A network jack is closed by squeezing two hinged jaws over its wire cap; this is the lower one. Sizes in mm: y rearward from the jack's face, z from the seam towards this jaw's own roof.

1. It turns in blind eyes of 1.72 at y 15, z 8.45, open from |x| 6.35 in to 5.2. The eyes have mouths towards the roof, which let the pins in and are then staked over them. The body's sides end at y 12.7, with a tongue that narrows from z 5.6 there to 2.9 at y 15.4; its lugs reach y 16.5 and z 9.8.
2. Shut, it bears on two cap crowns of radius 1.5, centred at y 23.9, z 5.8, |x| 3.6 to 4.9, and drives them 1.9 with 160 N.
3. The other jaw has legs behind y 28.5, and from the seam to z 3.3 already behind y 27.8, where a round of radius 2.9 fills their corner with the seam, forward to y 24.9; their inner faces are at |x| 6.6. Their hooks reach in to |x| 6.1 and must be caught at z 3.9, between y 29.1 and 30.0. Under cable pull they slide 0.6 rearward.
4. A cable of up to 8 leaves along the axis. A tie crosses behind y 32.3.
5. To open the jack, a screwdriver pushes at up to y 32.3 with 80 N.
6. It screens the wires. 500,000 are needed yearly.

The screwdriver sets the strength here. The hooks are caught by two horns behind the rear wall, 1.1 mm thick and 2.9 mm deep at the root. With 80 N on one tip, 3.9 mm out, the root sees 80 x 3.9 / 1.54 = 200 MPa. Zinc yields near 230 MPa, so it holds with little to spare; plastic would break. I cast the jaw in zinc with 0.8 mm walls and plate it with nickel for the screen.

The catches run back to y 30.5, so the hooks still hold after sliding 0.6 mm. Behind that the horns taper and end at y 32.3, clear of the tie.

Pivot pins of 1.6 mm are cast on the cheeks. Hollow shoulders, centred 3.8 mm from the pivot, push the crowns. The rear wall rises between the other jaw's legs to close the seam, and has a half-round notch of 4 mm radius for the cable.

The model, in CadQuery:

```python
"""Lower jaw. Drawn upside down: z rises from the seam to its roof, which is underneath in the jack."""

import cadquery as cq
from math import hypot, radians, tan

JAW_DRAFT = 1
PLAY, GAP = 0.1, 0.15  # a side, between pieces that nest and pieces that pass
EDGE_R, BREAK_R = 0.4, 0.2
WALL = 1.1  # shapes the shoulders; the jaw's own walls are JAW_T
NOSE_R = 0.6
NOSE_END = 12.7
TONGUE_END, TONGUE_TIP, TONGUE_ROOT, TONGUE_R = 15.4, 2.9, 5.6, 1  # tip and root are half heights
CAP_BACK = 24.1
CROWN_Y = CAP_BACK - BREAK_R
CROWN_Z = 5.8
CROWN_R = 1.5
JAW_W, JAW_H, JAW_T, JAW_GAP, JAW_EDGE_R = 14.8, 10, 0.8, 0.25, 0.3
PIVOT_Y = 15
PIVOT_Z = 8.45
PIVOT_D = 1.6
EYE_X = 5.2
LUG_TOP = 9.8
BODY_END = 16.5
EAR_R, PLATE_Y, PLATE_RAMP = 2.2, BODY_END + 0.1, 17.4
LOWER_END = 28.4
JAW_CHAMFER = 1.4
SEAM_Y, SEAM_STEP, SEAM_R, SEAM_GAP = 27.7, 3.4, 2.9, 0.1
HORN_X, HORN_T, HORN_END, HORN_TOP, HORN_TIP = 6.45, 1.1, 32.3, 1, 0.7
CATCH_END, CATCH_Z, CATCH_RISE = 30.5, 3.9, (31.2, 2.7)  # long enough for the hooks when the cable rocks both jaws
SHOULDER_IN, SHOULDER_OUT, CAM_OFFSET = 4.05, 5.2, 3.8
CAM_Z = PIVOT_Z - CAM_OFFSET
CAM_R = hypot(CROWN_Y - PIVOT_Y, CROWN_Z - CAM_Z) + CROWN_R + PLAY / 2
GRIP_FROM_END, GRIP_PITCH, GRIP_N, GRIP_W, GRIP_BOW, GRIP_T, GRIP_H = 9.3, 1.45, 5, 8.6, 1.3, 0.6, 0.2  # ribs on the roof
GROOVE_X, GROOVE_FROM_END, GROOVE_L, GROOVE_W, GROOVE_DEPTH = 6, 5.6, 4.4, 0.6, 0.2
CABLE_R = 4
TAIL_END = 36
SIDES = (-1, 1)


def slope(degrees):
    return tan(radians(degrees))


def span(size, middle=0):
    return middle - size / 2, middle + size / 2


def mirrored(half):
    """A whole front view from its right half."""
    return half + [(-u, *rest) for u, *rest in reversed(half)]


def outline(corners):
    """A sketch through corners (u, v), or (u, v, radius) where they are round."""
    points = [corner[:2] for corner in corners]
    sketch = cq.Sketch().polygon(points + points[:1])
    for u, v, radius in (corner for corner in corners if len(corner) == 3):
        sketch = sketch.vertices(cq.selectors.NearestToPointSelector((u, v, 0))).fillet(radius).reset()
    return sketch


def across(corners, x):
    """Extrudes a side view (y, z) between two values of x."""
    return cq.Workplane("YZ").workplane(offset=x[0]).placeSketch(outline(corners)).extrude(x[1] - x[0])


def along(corners, end):
    """Extrudes a front view (x, z) from y = 0 to the end."""
    return cq.Workplane("XZ").placeSketch(outline(corners)).extrude(-end)


def lean(height):
    """What the draft has taken from a jaw's faces at this height over the seam."""
    return height * slope(JAW_DRAFT)


def shoulder_section(side):
    ceiling = JAW_H - JAW_T
    return [(side * x, z) for x, z in ((SHOULDER_IN - lean(ceiling), ceiling), (SHOULDER_IN, 0), (SHOULDER_OUT - lean(ceiling), 0), (SHOULDER_OUT, ceiling))]


def grip_rib():
    """A bowed slot with round ends, its middle at the origin of the jaw's top."""
    x, t = GRIP_W / 2, GRIP_T / 2
    bow_r = (x**2 + GRIP_BOW**2) / (2 * GRIP_BOW)
    s, c = x / bow_r, (bow_r - GRIP_BOW) / bow_r
    return (
        cq.Workplane("XY", origin=(0, 0, JAW_H))
        .moveTo(-x - t * s, GRIP_BOW - t * c)
        .threePointArc((0, -t), (x + t * s, GRIP_BOW - t * c))
        .threePointArc((x + t * c, GRIP_BOW + t * s), (x - t * s, GRIP_BOW + t * c))
        .threePointArc((0, t), (-x + t * s, GRIP_BOW + t * c))
        .threePointArc((-x - t * c, GRIP_BOW + t * s), (-x - t * s, GRIP_BOW - t * c))
        .close()
        .extrude(GRIP_H)
    )


def jaw(end, rear_edge):
    """A channel that opens downward, with ears, pivot pins, shoulders and grip ribs."""
    half, inner, ceiling = JAW_W / 2, JAW_W / 2 - JAW_T, JAW_H - JAW_T
    ear, heel, knee = NOSE_END + JAW_GAP, TONGUE_END + JAW_GAP, JAW_H - JAW_CHAMFER
    side_view = [(heel, 0), (heel, TONGUE_TIP + SEAM_GAP, TONGUE_R), (ear, TONGUE_ROOT + SEAM_GAP, TONGUE_R), (ear, LUG_TOP, EAR_R), (PLATE_Y, LUG_TOP),
                 (PLATE_RAMP, JAW_H), (end - lean(knee) - JAW_CHAMFER, JAW_H, NOSE_R), (end - lean(knee), knee, NOSE_R), *rear_edge]
    root = end - JAW_T / 2
    shell = (
        across(side_view, span(JAW_W + 1))
        .intersect(along(mirrored([(half - lean(z), z) for z in (-JAW_H, 2 * JAW_H)]), TAIL_END))
        .faces("<X or >X")
        .edges()
        .fillet(JAW_EDGE_R)
    )

    back = end - JAW_T
    cavity = (
        across([(0, 0), (back, 0), (back - lean(knee), knee - EDGE_R), (back - JAW_CHAMFER + EDGE_R, ceiling - PLAY), (PLATE_Y, ceiling), (0, ceiling)], span(JAW_W))
        .intersect(along(mirrored([(inner, 0), (inner - lean(ceiling), ceiling, EDGE_R)]), TAIL_END))
        .union(along(mirrored([(inner, 0), (inner - lean(JAW_H), JAW_H)]), PLATE_Y))
    )
    shell = shell.cut(cavity)

    for side in SIDES:
        # Pivot pin
        pin = (
            cq.Workplane("YZ")
            .workplane(offset=side * inner)
            .moveTo(PIVOT_Y, PIVOT_Z)
            .circle(PIVOT_D / 2)
            .extrude(-side * (inner - EYE_X - PLAY))
        )
        # Shoulder that drives the cap home; it stands clear of the cheek
        cam = cq.Workplane("YZ").moveTo(PIVOT_Y, CAM_Z).circle(CAM_R).extrude(side * half)
        shoulder = (
            across([(CAP_BACK, 0), (root, 0), (root, ceiling - WALL), (root - WALL, ceiling), (CAP_BACK + WALL, ceiling), (CAP_BACK + WALL, CAM_Z)], (0, side * half))
            .cut(cam)
            .edges("<Y")
            .fillet(BREAK_R)
            .intersect(along(shoulder_section(side), TAIL_END))
        )
        shell = shell.union(pin).union(shoulder)

    for rib in range(GRIP_N):
        shell = shell.union(grip_rib().translate((0, end - GRIP_FROM_END + rib * GRIP_PITCH, 0)))

    grooves = (
        cq.Workplane("XY", origin=(0, end - GROOVE_FROM_END, JAW_H))
        .pushPoints([(side * GROOVE_X, 0) for side in SIDES])
        .rect(GROOVE_W, GROOVE_L)
        .extrude(-GROOVE_DEPTH)
    )
    return shell.cut(grooves)


lower = jaw(LOWER_END, [(LOWER_END, SEAM_STEP), (SEAM_Y, SEAM_STEP), (SEAM_Y, 0, SEAM_R)])

# The rear wall rises to the seam between the upper jaw's cheeks
back = LOWER_END - JAW_T
lower = lower.union(
    across([(back, 0), (LOWER_END - BREAK_R, 0), (LOWER_END, SEAM_STEP), (back - lean(SEAM_STEP), SEAM_STEP)], span(JAW_W - 2 * (JAW_T + GAP)))
)

# Two horns lead the upper jaw's hooks along their swing to the catches; the cable tie passes behind them
root = LOWER_END - JAW_T / 2
for side in SIDES:
    lower = lower.union(
        across([(root, HORN_TOP), (HORN_END, HORN_TOP, BREAK_R), (HORN_END, HORN_TOP + HORN_TIP), CATCH_RISE, (CATCH_END, CATCH_Z), (root, CATCH_Z)],
               (side * (HORN_X - HORN_T), side * HORN_X))
    )

cable_bore = cq.Workplane("XZ", origin=(0, CAP_BACK, 0)).circle(CABLE_R).extrude(CAP_BACK - TAIL_END)
lower = lower.cut(cable_bore)

result = lower
```
